Plain bearing for the free end of a robot vacuum's roller. The user takes it out together with the roller to clear off hair, so it must drop into place without tools.

Distances run outward from the roller's end boss, heights from its axis.
- Steel pin, 3 mm, reaching out to 9.1 mm; 1,100 rpm, about 6 N in a jam close to this end.
- Housing wall from 7.7 to 9.7 mm, with a slot open below. The slot is 12.2 mm wide at its closed top, 6.1 mm up, and flares to 14 mm at 11 mm down.
- A removable guard closes from below with a cradle from 2.5 to 4.9 mm: 12.6 mm wide at its mouth, 2 mm up, and 12.3 mm at its floor, 6 mm down.
- The block must not turn, nor wander outward through the cradle.
- No oil, because dust would stick to it. One for each robot, 100,000 a year.

Acetal runs dry on steel, so the block itself is the bearing and needs no bush. At 6 N on 3 × 8.8 mm of pin the pressure is only 0.23 MPa, and the pin's surface moves at 0.17 m/s. The bore is 3.14 mm.

A body 12 mm square fits both seats: the slot's flare leads it in and its top leaves nearly 0.2 mm on each side, while the cradle carries it from below. Being square, it can't turn with the pin.

At the roller's end a flange, 16 mm square and 2 mm thick, is too wide for the cradle and stops the block from moving outward. The roller's boss stops it the other way. In all it is 9.5 mm long, a little more than the pin's reach.

A ring-shaped groove from the outer end separates the bearing sleeve from the square. At the middle of each side both walls come to about 1.4 mm. The square's corners are about 3.5 mm thick and shrink more, but the groove keeps their pull away from the sleeve, so the bore stays round.

CAD program (FreeCAD, mm):

```python
"""Idle block. z runs outward along the pin; z = 0 is the flange's inner face, 0.3 mm out from the roller's end boss."""

import math
import FreeCAD as App
import Part
from FreeCAD import Vector

WALL = 2
TALL_DRAFT = 0.6
PIN_PLAY = 0.14
ROLLER_PIN_D = 3


def tan(degrees):
    return math.tan(math.radians(degrees))


def rect(x0, x1, y0, y1, z, r):
    """A wire at height z, its corners rounded to r."""
    corners = [(x1 - r, y1 - r), (x0 + r, y1 - r), (x0 + r, y0 + r), (x1 - r, y0 + r)]
    arcs = [
        Part.makeCircle(r, Vector(x, y, z), Vector(0, 0, 1), 90 * i, 90 * (i + 1))
        for i, (x, y) in enumerate(corners)
    ]
    edges = []
    for i, arc in enumerate(arcs):
        following = arcs[(i + 1) % 4]
        edges += [arc, Part.makeLine(arc.Vertexes[-1].Point, following.Vertexes[0].Point)]
    return Part.Wire(edges)


height = 9.5 - WALL
inset = height * tan(TALL_DRAFT)

flange = Part.Face(rect(-8, 8, -8, 8, 0, 3)).extrude(Vector(0, 0, WALL))
body = Part.makeLoft([
    rect(-6, 6, -6, 6, WALL, 1),
    rect(-6 + inset, 6 - inset, -6 + inset, 6 - inset, 9.5, 1 - inset),
], True, True)
bearing = flange.fuse(body).removeSplitter()

groove = Part.makeCone(4.5, 4.6, height, Vector(0, 0, WALL)).cut(
    Part.makeCone(3, 2.9, height, Vector(0, 0, WALL)))
bearing = bearing.cut(groove)
bearing = bearing.cut(Part.makeCylinder((ROLLER_PIN_D + PIN_PLAY) / 2, 9.5))

result = bearing.removeSplitter()
Part.show(result)
```
